This cap closes the rear of a rescue buoy's underwater motor, holds its thrust bearing and lets the shaft out. The 8 mm shaft turns at 8,600 rpm and pushes forward, into the motor, with 145 N. Salt water surrounds it; 2,000 a year.

In mm, measured aft from the motor case's rear face:
- The case is 62 across with a 50 bore. Four M3 threads sit on a 56 circle; screw heads are 5.7.
- Windings, 40 across, begin 2 inside the case.
- The 608 bearing (22 × 7) lies from 3 to 10. A circlip, whose eyes sweep a circle 14.5 across, turns directly behind it.
- Two lip seals, 16 × 5 each, run on the shaft behind that.
- The pump's collar centres on the cap from 18 to 24; its opening is 24.2 wide.
- The turning impeller's hub, 24 across, begins at 25.

An O-ring of 47.3 × 1.5 seals cap to case.

Bearing, seals, spigot and nose must share one axis, so I turn the cap from 6061 bar and anodise it against salt water.

A 6 mm spigot centres it in the case. Its groove squeezes the 1.5 mm O-ring by about a fifth, and a 41.5 mm bore clears the windings. Forward thrust would draw the bearing out of its seat, so its outer ring is bonded: 145 N over π × 22 × 7 = 484 mm² is only 0.3 MPa. Thrust astern goes onto the seat's shoulder.

Behind the bearing, the 16 mm bore takes both lip seals in line and clears the circlip's eyes. The nose is 24 mm across, 0.1 mm a side inside the collar, and ends 1 mm short of the impeller.

From the nose a cone widens to a 4 mm flange. It leads the water smoothly and stops at 48 mm diameter, clear of the screw heads.

The model, in CadQuery:

```python
"""Seal cap. Z runs forward along the shaft from the thruster's tail; the motor case's rear face lies at z = 78."""

import cadquery as cq

PILOT_LENGTH = 6
CASE_D = 62
CASE_FROM = 78
STATOR_D = 50
WINDING_D = 40
SPIGOT, CAP_FLANGE, CAP_SCREW_R, CAP_SCREWS, GROOVE = 6, 4, 28, 4, (2, 1.15)  # groove for a 1.5 cord
NOSE_D, NOSE_AT, LIP_SEAL, BEARING, BEARINGS_AT = 24, 54, (8, 16, 5), (8, 22, 7), (68, 135)  # bearing 608


def spigot_profile(bore, face, way):
    """A cap's spigot with its O-ring groove and lead-in, from the flange outward."""
    r = bore / 2 - 0.025
    return [(radius, face + way * z) for radius, z in ((r, 0), (r, 1.5), (r - GROOVE[1], 1.5), (r - GROOVE[1], 1.5 + GROOVE[0]), (r, 1.5 + GROOVE[0]), (r, SPIGOT - 0.5), (r - 0.5, SPIGOT))]


SEAL_CAP_OUTSIDE = [(NOSE_D / 2 - 0.8, NOSE_AT), (NOSE_D / 2, NOSE_AT + 0.8), (NOSE_D / 2, NOSE_AT + PILOT_LENGTH + 2), (24, CASE_FROM - CAP_FLANGE), (CASE_D / 2, CASE_FROM - CAP_FLANGE), (CASE_D / 2, CASE_FROM)]
SEAL_CAP_INSIDE = [(WINDING_D / 2 + 0.75, CASE_FROM + SPIGOT), (WINDING_D / 2 + 0.75, CASE_FROM), (BEARING[1] / 2 + 0.5, CASE_FROM), (BEARING[1] / 2, CASE_FROM - 0.5),
                   (BEARING[1] / 2, BEARINGS_AT[0]), (LIP_SEAL[1] / 2 + 0.5, BEARINGS_AT[0]), (LIP_SEAL[1] / 2, BEARINGS_AT[0] - 1), (LIP_SEAL[1] / 2, NOSE_AT + 2), (5, NOSE_AT + 2), (5, NOSE_AT)]

cap_holes = (
    cq.Workplane("XY", origin=(0, 0, NOSE_AT))
    .polarArray(CAP_SCREW_R, 45, 360, CAP_SCREWS)
    .circle(3.4 / 2)
    .extrude(CASE_FROM - NOSE_AT)
)

cap = (
    cq.Workplane("XZ")
    .polyline([*SEAL_CAP_OUTSIDE, *spigot_profile(STATOR_D, CASE_FROM, 1), *SEAL_CAP_INSIDE])
    .close()
    .revolve(360, (0, 0, 0), (0, 1, 0))
    .cut(cap_holes)
)

result = cap
```
